This upright closes the right end of a sideboard and carries the outer sides of three drawers; 300 a year are needed, for heated rooms. Measured back from the case front and up from the underside of the 15 mm bottom board, which butts against its inner face, the top lies at 432 mm, drawer runners are fixed at heights 79.5, 218 and 356.5 by 3 × 20 screws 50, 200 and 350 back, and cross rails 30 deep and 12 high are housed at heights 147.5, 286 and 421.5, centred 101 back. Dowels 6 × 30 join top and bottom at 42, 154, 266 and 378 back, a 6 mm back, screwed at heights 117, 257 and 397, ends flush at 400, and a 2 mm lipping covers the front edge; the top presses down with 150 N and each 9 mm runner with 70 N.

The panel locates many things on one face and must stay flat through dry winters, so I choose 18 mm veneered plywood, sawn, then routed in one setting, with the edge holes drilled in a jig. The loads are small for this thickness; the joints set it.

The rail housings are 6 mm deep, a third of the board, and 12.2 mm wide. Their round ends lie beyond the rail's 30 mm, so the rail stays square. The dowel holes in the top edge sit 3 mm outside the middle, which leaves 3 mm between them and the depth of the housings. In the inner face the dowel holes are 11 mm deep and leave 7 mm to the show face; the runners' pilot holes, 12 mm deep, leave 6.

A rebate 6 mm deep and 12 wide takes the back, so its edge does not show from the side.

The model, in FreeCAD:

```python
"""Right end. x runs back from the case front and y up from the floor, so the underside of the bottom board,
from which the brief measures heights, lies at y = 313. z runs outward from the board's middle; the inner face is at z = -9."""

import FreeCAD as App
import Part
from FreeCAD import Vector

DEPTH = 400
HEIGHT = 760
UNDERSIDE = 313
BOARD = 15  # top, bottom and shelf, teak-veneered plywood
UPRIGHT = 18  # ends and divider, the same
LIPPING = 2
FIT = 0.2
BACK_T = 6
BACK_LAP = 12
HOUSING = 6  # depth of the grooves in the uprights
FLOOR, CEILING = UNDERSIDE + BOARD, HEIGHT - BOARD
REAR = DEPTH - BACK_T
DOWEL_D, DOWEL_L = 6, 30
DOWEL_IN_FACE, DOWEL_ROOM = 10, 1
DOWEL_FACE_HOLE, DOWEL_EDGE_HOLE = DOWEL_IN_FACE + DOWEL_ROOM, DOWEL_L - DOWEL_IN_FACE + DOWEL_ROOM
DOWEL_Y = (42, 154, 266, 378)
DOWEL_ASIDE = HOUSING / 2  # off the upright's middle, away from the housings
SCREW_L = 20
PILOT = 2.1
TIP_ROOM = 1
BACK_SCREW_Z = (430, 570, 710)
BACK_PILOT_DEEP = SCREW_L - BACK_T + TIP_ROOM
GAP = 1.5
FRONT_T = 18
FRONT_Y = 1
FRONT_H = (CEILING - FLOOR - 4 * GAP) / 3
DRAWER_Z = [FLOOR + GAP + k * (FRONT_H + GAP) for k in range(3)]
DIVIDER_Y = FRONT_Y + FRONT_T
SIDE_H = 114
SIDE_Z = 6
DRAWER_L = 332  # inside
RUNNER_T = 9
RUNNER_Z, RUNNER_SCREWS = SIDE_Z + SIDE_H / 2, (31, 181, 331)
BUTTON_T = 10
TRAVEL = 225  # two thirds of the inside length; 146 of each side stays on its runner
STOP_W, STOP_T, STOP_LIP = 30, 12, 4.5  # the rail over each drawer, which also carries the guide of the next
STOP_Y = DIVIDER_Y + DRAWER_L - BUTTON_T - TRAVEL - STOP_W / 2
GUIDE_Z = [z - GAP for z in DRAWER_Z]
STOP_Z = [z - STOP_T / 2 for z in (*GUIDE_Z[1:], CEILING - STOP_LIP)]

RUNNER_PILOTS = [(DIVIDER_Y + y, z + RUNNER_Z) for z in DRAWER_Z for y in RUNNER_SCREWS]
RUNNER_PILOT_DEEP = SCREW_L - RUNNER_T + TIP_ROOM

# The face of the drawers' bay
inside = -UPRIGHT / 2


def slot(x, y, length, width, depth):
    """Round-ended slot along x, centred on (x, y), sunk into the inner face."""
    r = width / 2
    h = length / 2 - r
    a = Vector(x - h, y - r, inside)
    b = Vector(x + h, y - r, inside)
    c = Vector(x + h, y + r, inside)
    d = Vector(x - h, y + r, inside)
    outline = Part.Wire([
        Part.LineSegment(a, b).toShape(),
        Part.Arc(b, Vector(x + h + r, y, inside), c).toShape(),
        Part.LineSegment(c, d).toShape(),
        Part.Arc(d, Vector(x - h - r, y, inside), a).toShape(),
    ])
    return Part.Face(outline).extrude(Vector(0, 0, depth))


panel = Part.makeBox(DEPTH - LIPPING, CEILING - UNDERSIDE, UPRIGHT, Vector(LIPPING, UNDERSIDE, inside))

# Dowel holes in the upper edge
edge_dowels = [
    Part.makeCylinder(DOWEL_D / 2, DOWEL_EDGE_HOLE, Vector(y, CEILING, DOWEL_ASIDE), Vector(0, -1, 0))
    for y in DOWEL_Y
]

stop_slots = [slot(STOP_Y, z, STOP_W + STOP_T + FIT, STOP_T + FIT, HOUSING) for z in STOP_Z]
runner_pilots = [
    Part.makeCylinder(PILOT / 2, RUNNER_PILOT_DEEP, Vector(y, z, inside))
    for y, z in RUNNER_PILOTS
]

back_rebate = Part.makeBox(2 * BACK_T, 2 * HEIGHT, 2 * BACK_LAP, Vector(REAR, -HEIGHT, inside - BACK_LAP))

face_dowels = [
    Part.makeCylinder(DOWEL_D / 2, DOWEL_FACE_HOLE, Vector(y, UNDERSIDE + BOARD / 2, inside))
    for y in DOWEL_Y
]

back_pilots = [
    Part.makeCylinder(PILOT / 2, BACK_PILOT_DEEP, Vector(REAR, z, -(UPRIGHT - BACK_LAP) / 2), Vector(-1, 0, 0))
    for z in BACK_SCREW_Z
]

result = (
    panel.cut(edge_dowels)
    .cut(stop_slots)
    .cut(runner_pilots)
    .cut(back_rebate)
    .cut(face_dowels)
    .cut(back_pilots)
)
Part.show(result)
```
